- Job: hold a rubber buffer beside the rear end of a robot's travelling beam, where it can touch the runway slide.
- Buffer: 48 mm across, 38 high, on an M8 stud 12 long. It points back along the beam, toward the slide.
- Beam end: 200 wide, 160 high, closed by a 10 mm plate with two M10 threads 36 apart. Their midpoint lies 50 to the front of the beam's centre and 40 above it. The line through them slopes down toward the front at 22°.
- The whole buffer must stand outside the beam's front wall.
- Load: no push is specified. Full-speed overruns are caught elsewhere. State what the arm can bear.
- Indoor press shop; 60 a year.

The buffer has to stand clear of the beam, so I use a straight flat arm along the line of the two threads. It is laser-cut from 15 mm S235, 54 wide and 220 long, then drilled.

The M8 thread for the buffer sits 150 mm from the screws' midpoint. That puts its centre 150 x cos 22° + 50 = 189 mm from the beam's centre, 89 outside the wall. The 15 mm thickness takes the whole 12 mm stud.

The slide pushes the arm away from the end plate. The arm therefore runs 40 mm past the midpoint on the other side, as a heel to lever against.

The weakest section is at the nearer screw hole, 43 x 15 mm. A push of 1 kN at 132 mm gives 132,000 / 1612 = 82 N/mm². I would allow about 2 kN.

The model, in CadQuery:

```python
"""Tail arm. Carries a buffer for the runway slide.

The origin is midway between the two screws, on the face that lies against the end plate; x runs toward the buffer, z away from the beam.
"""

import cadquery as cq


def pair(dx, x=0, y=0):
    return [(x - dx / 2, y), (x + dx / 2, y)]


CLEARANCE = {3: 3.4, 4: 4.5, 5: 5.5, 6: 6.6, 8: 9, 10: 11, 12: 13.5}
TAIL_ARM_L, TAIL_ARM_W, TAIL_ARM_T, TAIL_BUFFER, TAIL_SCREWS = 180, 54, 15, 150, pair(36)

arm = (
    cq.Workplane("XY")
    .center((TAIL_ARM_L - 40) / 2, 0)
    .rect(TAIL_ARM_L + 40, TAIL_ARM_W)
    .extrude(TAIL_ARM_T)
    .edges("|Z")
    .fillet(4)
)
arm = arm.cut(cq.Workplane("XY").pushPoints(TAIL_SCREWS).circle(CLEARANCE[10] / 2).extrude(TAIL_ARM_T))
arm = arm.cut(cq.Workplane("XY").center(TAIL_BUFFER, 0).circle(8 / 2).extrude(TAIL_ARM_T))

result = arm
```
